In a robot's shoulder, a servo motor hangs under a support ring and drives a reducer that stands on top of it. This part joins motor and ring. Heights are from the motor's mounting face, upward.

- Motor: 60 mm square, pilot 50 mm across and 3 mm high, four M5 clearance holes on a 70 mm circle at its corners. It weighs 1.3 kg and reacts up to 4 N·m.
- Ring: its underside must lie at 14 mm. It has a 56 mm centring bore, of which the lower 4 mm are free, and a 93 mm recess round the part from 5 mm up.
- Reducer: eight M5 threads on an 82 mm circle above the ring, the first 22.5° from the middle of a motor side. Their screws come from below.
- A 22 mm hub turns in the middle.
- Motor and reducer axes within 0.02 mm.
- Reducer grease must not escape at either face.
- 150 a year.

Centring decides the shape. A 55.99 mm spigot enters the ring and a 50 mm bore takes the motor's pilot, so each fit has about 0.01 mm of play. Both are coaxial turned faces, which makes this a lathe part in 6061 with drilled holes.

The body is 14 mm thick because the motor's distance from the ring demands it, and that also gives the four M5 motor threads their full depth. The eight reducer screws pass through 5.5 mm holes. Their heads bear on the lower face and clear the motor's side by 3.6 mm. An outside diameter of 92 mm carries those heads and leaves 0.5 mm all round in the recess.

Each face has an O-ring groove 2.2 mm wide and 1.15 mm deep, which squeezes a 1.5 mm cord by 23%. Both grooves lie inside the screw circles, so grease cannot leak along a thread. The upper groove passes the motor threads with 0.65 mm to spare.

The part in FreeCAD (millimetres):

```python
"""Shoulder motor adapter."""

import math
import FreeCAD as App
import Part
from FreeCAD import Vector

CLEAR = {3: 3.4, 4: 4.5, 5: 5.5, 6: 6.6, 8: 9}  # clearance holes, ISO 273
LEAD_IN, EDGE = 0.5, 0.3  # chamfers
PILOT_PLAY = 0.01
PILOT_H = 3
SIZE_20 = dict(flange=93, pilot=56, pcd=82, screws=8, screw=5, body=72, length=38, teeth_d=50.8, race=57, output=52, bore=20, output_pcd=40, output_screws=8, seals=(60, 26))
CORD, CORD_GROOVE, MOTOR_SEAL = 1.5, (2.2, 1.15), 54  # O-rings, squeezed 23%, each inside its circle of screws; width and depth of their grooves
ADAPTER_H = 14
SHOULDER_ADAPTER_D = 92
FLANGE_60 = dict(side=60, flange=7, pilot=50, pilot_h=3, pcd=70, screw=5, holes=4, shaft=14, shoulder=17, rotor=28, stator=50)


def polar(radius, angle, centre=(0, 0)):
    return centre[0] + radius * math.cos(math.radians(angle)), centre[1] + radius * math.sin(math.radians(angle))


def bolt_circle(pcd, count, start=0, centre=(0, 0)):
    return [polar(pcd / 2, start + k * 360 / count, centre) for k in range(count)]


def reducer_holes(size):
    return bolt_circle(size["pcd"], size["screws"], 180 / size["screws"])


def motor_holes(motor, centre=(0, 0), start=45):
    return bolt_circle(motor["pcd"], motor["holes"], start, centre)


def half_section(*corners):
    """Half of a turned piece, from corners (diameter, z) or (diameter, z, chamfer)."""
    spots, points = [Vector(c[0] / 2, 0, c[1]) for c in corners], []
    for k, corner in enumerate(corners):
        near = (spots[k - 1], spots[(k + 1) % len(spots)])
        points += [spots[k] + (other - spots[k]).normalize() * corner[2] for other in near] if len(corner) > 2 else [spots[k]]
    return Part.Face(Part.makePolygon(points + points[:1]))


def turned(*corners):
    return half_section(*corners).revolve(Vector(0, 0, 0), Vector(0, 0, 1), 360)


def rounds(spots, d, z0, z1):
    """Upright holes from z0 to z1."""
    return [Part.makeCylinder(d / 2, abs(z1 - z0), Vector(x, y, min(z0, z1))) for x, y in spots]


def cord_groove(bore, face, way):
    width, depth = CORD_GROOVE
    return turned((bore + CORD - width, face), (bore + CORD + width, face), (bore + CORD + width, face + way * depth), (bore + CORD - width, face + way * depth))


spigot, bore = SIZE_20["pilot"] - PILOT_PLAY, FLANGE_60["pilot"]
adapter = turned((bore, 0, LEAD_IN), (SHOULDER_ADAPTER_D, 0, LEAD_IN), (SHOULDER_ADAPTER_D, ADAPTER_H, LEAD_IN), (spigot, ADAPTER_H),
                 (spigot, ADAPTER_H + PILOT_H, LEAD_IN), (bore, ADAPTER_H + PILOT_H, EDGE))
adapter = adapter.cut(rounds(reducer_holes(SIZE_20), CLEAR[5], 0, ADAPTER_H))
adapter = adapter.cut(rounds(motor_holes(FLANGE_60), 5, 0, ADAPTER_H))
adapter = adapter.cut(cord_groove(SIZE_20["seals"][0], ADAPTER_H, -1))  # the grease lies on these two faces
adapter = adapter.cut(cord_groove(MOTOR_SEAL, 0, 1))

result = adapter
Part.show(result)
```
